Background: the two geared fingers of a robot claw turn between two flat shelves. Their axles keep them level; discs on their roots hold them off the shelves and take the rubbing. One design serves all three places.

Requirements, along and from a finger's pivot axis:

- Finger face to shelf: 4 mm, of which 0.5 mm must stay free.
- Axle: 4.9 mm, in about 20 mm of bore through finger and discs.
- Finger: ABS. The shelf is coated aluminium.
- In one place, four M2 screws with heads 4 mm across and 1.6 high must bear on the finger itself, on a 14 mm circle. They are fitted after the disc.
- The other finger's pivot is 25 mm away. Its teeth reach 15 mm from there, level with this finger's face, and may shift 0.5 mm toward the disc.
- Load: about 0.5 N at 55 mm out along the finger.
- 1500 a year.

The axle keeps the finger level: 0.1 mm of play in 20 mm of bore lets it tilt by only 0.3°. The discs couldn't: with 0.5 mm free at each shelf, a finger between two of them could tilt by nearly 3° before their rims stopped it. What a wide disc does give is more face to rub on, but a plain one 20 mm across would reach the other finger's teeth, which come to 10 mm from this axis. So I step it. A boss 9 mm across and 1.5 high stands on the finger and carries a 2 mm flange 20 mm across. The teeth can shift by 0.5 and still pass 1 mm under the flange.

Boss and flange make 3.5 mm, which leaves the 0.5 mm of free play at the shelf.

Four 4.4 mm holes on the 14 mm circle let the screw heads through to the finger. They miss the boss by 0.3 mm. All three discs have them, so there is only one part to make and none can be mixed up.

It is turned from ABS, which cements to the finger, with a 5 mm bore and 0.3 mm chamfers. The four holes are drilled in a jig.

CAD program (FreeCAD, mm):

```python
"""Thrust disc. Below each finger's root, and above the right one's; the claw's horn screws go in through the left one's holes.
Its boss is cemented to the finger, and keeps the rim off the other finger's teeth wherever the right finger floats."""

import math
import FreeCAD as App
import Part
from FreeCAD import Vector

HORN_PCD = 14
LEAD_IN = 0.3
HUB_D = 20
AXLE_HOLE = 5
THRUST_T, HEAD_HOLE = 3.5, 4.4  # 0.5 clear of each shelf
THRUST_BOSS_D, THRUST_BOSS_L = 9, 1.5


def polar(radius, angle):
    return radius * math.cos(math.radians(angle)), radius * math.sin(math.radians(angle))


def horn_spots(angle=0):
    return [polar(HORN_PCD / 2, angle + 90 * k) for k in range(4)]


shoulder = THRUST_T - THRUST_BOSS_L
disc = Part.makeCylinder(HUB_D / 2, shoulder)
disc = disc.fuse(Part.makeCylinder(THRUST_BOSS_D / 2, THRUST_T))
disc = disc.cut(Part.makeCylinder(AXLE_HOLE / 2, THRUST_T)).removeSplitter()

# every rim, but not the boss's root
rims = [
    e for e in disc.Edges
    if isinstance(e.Curve, Part.Circle)
    and (abs(e.CenterOfMass.z - shoulder) > 0.01 or e.Curve.Radius > THRUST_BOSS_D / 2 + 0.01)
]
disc = disc.makeChamfer(LEAD_IN, rims)

disc = disc.cut([Part.makeCylinder(HEAD_HOLE / 2, THRUST_T, Vector(x, y, 0)) for x, y in horn_spots()])

result = disc
Part.show(result)
```
